Grass and grit get into the left side of our quadcopter's electronics bay; please close it. Origin at the craft's centre on the floor plate's top face, x right (so you are at negative x), y forward, z up, mm. The roof's underside is at z 22. The floor has 2.2 holes at (-14.3, 0) and (-11.6, 23.5), 2 deep. The roof has blind ones, 2.2 across and 1.4 deep, at (-10.4, -11.5) and (-10.4, 14.5). The roof goes on last, and no screws are available. A circuit board reaches x -15 at z 8.2 to 9.8, from y -18 to 17, with corners of radius 1; a second one reaches x -13.5 at z 14.4 to 16. Two arms with motor wires on top leave sideways, centred near y ±10, and the wires rise to z 7.8. At the bay's side each arm, with the plate that lies on it, takes up y 5 to 16 (or -5 to -16) and is 5 high. Behind the bay the video transmitter begins at y -19.55; it reaches x -16.75 and is 13 high. The camera's cage is in place before the cover: its left plate, x -10.3 to -14.3, overhangs the bay from y 21.7 forward, with its underside at z 19.6. Propellers of radius 38.1 turn about (-56.2, ±40.9) at z 14 to 20. The cover carries no load beyond a knock or a thumb. 1,000 a year, as light as possible.

At 1,000 a year a shell with pegs at both ends and openings between would need a costly mould, so it is printed in PA12 powder, outside up, and dyed black. The wall is 1.2 mm.

The outside stands at x -16.8, which leaves 0.6 mm between the inner face and the board, and 0.35 mm at the board's front corner, where the taper has begun. From z 14 upward it leans in towards the roof, and ahead of y 15.5 it tapers towards the nose, away from the propeller.

Two openings up to z 8.4 let the arms and wires out; between and ahead of them, legs reach the floor. Feet on these legs have 1.8 mm pegs that drop loosely into the floor's holes. Two lugs under the roof carry pegs 1 mm high. When the roof comes down the cover is trapped, so it needs no fasteners.

The wall runs up to the roof from its rear edge to y 21, 0.7 mm short of the cage's plate, and has no vents. Upper corners cut away by over 7 mm below the roof would be lighter by some 0.05 g, but would let grass and grit in. Ahead of y 21 the wall has to stop at z 14.5: the cover goes in from the side, lifted 4.9 mm, and has only 5.1 mm under the cage's plate.

The printed wall alone does not close the side. Over the plate on the arms 3.4 mm stays open round the wires, behind the rear arm there is a gap over 3 mm wide and 8.4 mm high, and under the cage's plate 5.1 mm stays open. Pieces of soft open-pore foam, cut 1 mm larger than each gap, fill these: they are pressed in under the cage's plate and round the arms and wires once the cover is on, with a dab of silicone to hold them. Silicone also fills the 0.7 mm slit between the wall and the rear edge of the cage's plate. The gap under that plate must stay free until the cover is on.

The part in CadQuery (millimetres):

```python
"""Side cover left. z is 4 more here than in the brief: the floor's top face lies at Z_DECK. Drawn as the right cover, then mirrored."""

import cadquery as cq

PLATE_T = 2
BAY_H = 22
Z_BELLY = 2
Z_DECK = Z_BELLY + PLATE_T
Z_ROOF = Z_DECK + BAY_H
COVER_PEGS = [(14.3, 0), (11.6, 23.5)]
PEG_D = 1.8
ROOF_PEGS = [(10.4, -11.5), (10.4, 14.5)]
ROOF_PEG_H = 1
COVER_X, COVER_WALL, COVER_CREASE, COVER_TOP_X = 16.8, 1.2, 18, 12.9
COVER_REAR, COVER_BEND, COVER_FRONT, COVER_FRONT_X = -19.2, 15.5, 26.7, 13.6
# The wall ends 0.7 short of the camera's cage, and ahead of that stays low enough to go in under it; foam then fills the gaps
COVER_SIDE = [(-20, 12.4, 0), (-5.4, 12.4, 1), (-3.9, 9.3, 1), (-3.9, 4, 0), (3.9, 4, 0), (3.9, 9.3, 1), (5.4, 12.4, 1), (17.4, 12.4, 2.5),
              (17.4, 4, 0), (27, 4, 0), (27, 18.5, 0), (21, 18.5, 0.7), (21, 26, 0), (-20, 26, 0)]


def cover_body(wall):
    """The cover's outside, or with a wall the room behind it."""
    inner = 9.8 - wall
    across = [(inner, Z_DECK), (COVER_X - wall, Z_DECK), (COVER_X - wall, COVER_CREASE - wall / 4), (COVER_TOP_X - 1.12 * wall, Z_ROOF), (inner, Z_ROOF)]
    corner = (COVER_FRONT_X - 0.75 * wall, COVER_FRONT - wall)
    plan = [(inner, COVER_REAR - wall), (COVER_X - wall, COVER_REAR - wall), (COVER_X - wall, COVER_BEND - wall / 7),
            corner, (inner, COVER_FRONT - wall)]
    footprint = (
        cq.Workplane("XY").polyline(plan).close().extrude(Z_ROOF)
        .edges(cq.selectors.NearestToPointSelector((*corner, Z_ROOF / 2))).fillet(2 - wall)
    )
    return cq.Workplane("XZ").polyline(across).close().extrude(30, both=True).intersect(footprint)


def cover_side():
    """The cover's outline seen from the side, as a block across its whole width."""
    side = cq.Workplane("YZ").polyline([(y, z) for y, z, _ in COVER_SIDE]).close().extrude(2 * COVER_X)
    for y, z, r in COVER_SIDE:
        if r:
            side = side.edges(cq.selectors.NearestToPointSelector((COVER_X, y, z))).fillet(r)
    return side


def make_side_cover_right():
    cover = cover_body(0).cut(cover_body(COVER_WALL)).intersect(cover_side())
    # feet with pegs that drop into the bottom plate
    for (x, y), reach in zip(COVER_PEGS, (1.7, 2.1)):
        foot = (
            cq.Workplane("XY", origin=(x + reach / 2 - 0.65, y + (y > 0) * 0.6, Z_DECK))
            .box(reach + 1.3, 3.6, 2.5, centered=(True, True, False))
        )
        peg = cq.Workplane("XY", origin=(x, y, Z_DECK)).circle(PEG_D / 2).extrude(-1.6).faces("<Z").chamfer(0.3)
        cover = cover.union(foot).union(peg)
    # lugs with pegs that the top plate comes down on
    for x, y in ROOF_PEGS:
        lug = cq.Workplane("XY", origin=(x + 0.5, y, Z_ROOF - 1.4)).box(3.4, 3, 1.4, centered=(True, True, False))
        peg = cq.Workplane("XY", origin=(x, y, Z_ROOF)).circle(PEG_D / 2).extrude(ROOF_PEG_H).faces(">Z").chamfer(0.3)
        cover = cover.union(lug).union(peg)
    return cover


result = make_side_cover_right().mirror("YZ")
```
